Where a robot's link turns on its housing, a visible ring must close the joint and hold a lip seal. Measured forward from the housing's 154 mm mouth, the link begins at 12.5 mm, also 154 mm across, with a 147 mm bore 6 mm deep. Inside, the gear's fixed bearing ring, 142 mm in diameter, reaches 10 mm forward; the seal of 142 × 148 × 4 mm runs on it. The ring turns with the link at up to 100°/s and carries no load from the arm. It meets coolant mist and hands. A year's supply is 1,000.

Seal seat and press fit must be concentric, so both are turned on one piece of 6061-T6 tube. The outside is polished because it stays in view.

The visible band is 12 mm wide and flush with the 154 mm barrels. It starts 0.5 mm from the housing, so it turns without rubbing. Behind this gap, a 148 mm seat, 4 mm deep, takes the seal. The rest of the bore is 143 mm and clears the bearing ring by 0.5 mm.

A collar 4 mm long enters the link's bore. It is 147.08 mm across, so it holds by a 0.08 mm press without screws. Even if the link didn't yield at all, the hoop stress would be 0.08 / 147 × 70,000 ≈ 38 MPa, well within what the alloy takes.

CAD program (build123d, mm):

```python
"""Seam ring 32. The bright ring at each joint: pressed into the link, with the lip seal that runs on the main bearing.
z runs forward from the drive's seat inside the housing; the housing's mouth lies at z = 24."""

from dataclasses import dataclass
from build123d import *

PITCH = {2: 0.4, 2.5: 0.45, 3: 0.5, 4: 0.7, 5: 0.8, 6: 1, 8: 1.25}
LEAD_IN = 0.4
SLIP = 0.04
MILLED_SLIP = 0.1
RING_TIGHT = 0.08


@dataclass(frozen=True)
class Drive:
    size: int  # hat-type strain wave gear unit with crossed roller bearing
    ratio: int
    gear_d: float
    gear_len: float
    ring_len: float
    brim: float
    gear_pcd: float
    gear_screws: int
    spline_d: float
    spline_pcd: float
    spline_holes: int
    teeth_d: float
    wave_len: float
    key: tuple  # the wave generator's parallel key: width and height, length, depth in the shaft, depth in the hub
    screw: float
    gear_screw_len: int
    link_screw_len: int
    flange_screw_len: int
    keeper: tuple  # two screws that keep gear and sleeve together as a cartridge: thread, length
    dowel: tuple
    cord: float
    motor_d: float  # frameless motor
    motor_len: float
    winding_d: float
    winding_len: float
    rotor_d: float
    rotor_bore: float
    bearing: tuple  # name, bore, outside, width
    seal: tuple  # outside, width
    shaft_bore: float
    square: float
    tube: tuple  # outside, bore, its two turned ends
    tube_bearing: tuple  # name, bore, outside, width
    sleeve_d: float
    sleeve_flange: float
    plate_t: float
    brake_d: float
    brake_len: float
    brake_screw: tuple
    pillar: tuple  # thread, length, radius of their circle
    stud: int
    reader_d: float
    disc_d: float
    flange_t: float
    spigot: tuple  # diameter, height
    web: float
    barrel_d: float
    mouth: float
    band: float
    lead_d: float
    guard: tuple  # harness guard in the link: diameter, length of its screws
    grams: tuple  # gear unit, stator, rotor, brake
    rating: tuple  # motor N m, brake N m, motor peak A

    z_brim = property(lambda d: d.sleeve_flange)
    z_ring = property(lambda d: d.sleeve_flange + d.ring_len)
    z_spline = property(lambda d: d.sleeve_flange + d.gear_len)
    z_wave = property(lambda d: d.z_spline - 0.5 - d.wave_len)
    z_face = property(lambda d: d.z_spline + d.flange_t)
    z_nose = property(lambda d: d.z_face + d.spigot[1])
    z_skirt = property(lambda d: d.mouth + SEAM_GAP + d.band)
    z_seat = property(lambda d: d.z_face + d.web)
    z_floor = property(lambda d: d.z_seat + 1.5)
    z_guard = property(lambda d: d.z_seat + d.screw + 0.5 + GUARD_FLOOR)
    z_stack = property(lambda d: d.z_brim - 3 - d.winding_len)
    z_stack_end = property(lambda d: d.z_brim - 3 - d.motor_len + d.winding_len)
    z_back = property(lambda d: d.z_brim - 5 - d.motor_len)
    z_brake = property(lambda d: d.z_back - d.plate_t)
    z_pillar = property(lambda d: d.z_brake - d.pillar[1])
    z_reader = property(lambda d: d.z_pillar - READER_SINK)
    z_track = property(lambda d: d.z_reader + BOARD_T + READING_GAP)
    z_shaft_end = property(lambda d: d.z_track + ENCODER_T + 0.4)
    z_rear = property(lambda d: d.z_pillar - ENCODER_PLATE_T)
    z_tube = property(lambda d: d.z_spline + d.bearing[3] + WASHER_GAP)
    ring_d = property(lambda d: d.tube_bearing[2] + 7)
    guide_r = property(lambda d: d.tube_bearing[2] / 2 + 3.5)
    dowel_in = property(lambda d: (d.dowel[1] - d.flange_t) / 2)  # into the circular spline, and as far into the link
    slot_depth = property(lambda d: d.dowel_in + 0.5)
    spigot_play = property(lambda d: MILLED_SLIP if d.size > 20 else SLIP)  # the upper arm's pilots are milled, the other links' bored
    guard_r = property(lambda d: d.spline_pcd / 2 - 1.5)
    disc_bore = property(lambda d: d.square - 0.4)
    tube_tight = property(lambda d: round(d.tube[2] / 300, 2))  # in the output flange, with retaining compound
    shaft_d = property(lambda d: d.bearing[1])
    wave_bore = property(lambda d: d.shaft_d + 2)
    lead_r = property(lambda d: d.winding_d / 2 - d.lead_d / 2 - 0.5)
    collar = property(lambda d: d.gear_screw_len - d.z_ring + 3 * PITCH[d.screw] + 4)
    keeper_sink = property(lambda d: d.z_ring - 0.7 - d.keeper[1])
    brake_sink = property(lambda d: d.brake_len + d.plate_t - 0.3 - d.brake_screw[1])


SEAM_GAP, BOARD_T = 0.5, 1.6
LARGE_KEY = (3, 8, 1.8, 1.4)
SIZE32 = Drive(
    size=32, ratio=160, gear_d=142, gear_len=42, ring_len=28, brim=3.5, gear_pcd=132, gear_screws=12, spline_d=110, spline_pcd=100, spline_holes=16,
    teeth_d=81, wave_len=13, key=LARGE_KEY, screw=5, gear_screw_len=45, link_screw_len=30, flange_screw_len=16, keeper=(3, 30), dowel=(5, 20), cord=1.5,
    motor_d=114, motor_len=36, winding_d=104, winding_len=6, rotor_d=72, rotor_bore=52, bearing=("6807", 35, 47, 7), seal=(52, 5), shaft_bore=25,
    square=31, tube=(22, 18, 21), tube_bearing=("6705", 25, 32, 4), sleeve_d=122, sleeve_flange=6, plate_t=5, brake_d=88, brake_len=21, brake_screw=(3, 20), pillar=(3, 30, 56.5), stud=10,
    reader_d=68, disc_d=52, flange_t=10, spigot=(70, 7), web=10, barrel_d=154, mouth=24, band=12, lead_d=6, guard=(109, 10),
    grams=(3100, 1100, 330, 720), rating=(2.9, 4, 25))
WIPER = (3, 4)
WASHER_GAP = 1
ENCODER_T = 3
READING_GAP = 0.6
ENCODER_PLATE_T = 6
READER_SINK = 1.5
GUARD_FLOOR = 2


def eased(points, size=LEAD_IN):
    """A turned outline (r, z), counter-clockwise, with a chamfer on each square outside corner."""
    out = []
    for a, b, c in zip(points[-1:] + points, points, points[1:] + points[:1]):
        u, v = Vector(*b) - Vector(*a), Vector(*c) - Vector(*b)
        leg = min(size, 0.4 * u.length, 0.4 * v.length)
        if b[0] > 0 and u.normalized().cross(v.normalized()).Z > 0.99 and leg >= 0.2:
            out += [tuple(Vector(*b) - u.normalized() * leg)[:2], tuple(Vector(*b) + v.normalized() * leg)[:2]]
        else:
            out.append(b)
    return out


def half_section(points):
    with BuildSketch(Plane.XZ) as sketch:
        with BuildLine():
            Polyline(points, close=True)
        make_face()
    return sketch.sketch


def seam_ring_outline(d):
    start, outside, bore, pilot = d.mouth + SEAM_GAP, d.barrel_d / 2, d.gear_d / 2 + 0.5, (d.barrel_d - 7 + RING_TIGHT) / 2
    seat = d.gear_d / 2 + WIPER[0]
    return eased([(seat, start), (outside, start), (outside, d.z_skirt), (pilot, d.z_skirt), (pilot, d.z_skirt + 4), (bore, d.z_skirt + 4), (bore, start + WIPER[1]), (seat, start + WIPER[1])], 0.3)


d = SIZE32

with BuildPart() as ring:
    revolve(half_section(seam_ring_outline(d)), Axis.Z)

result = ring.part
```
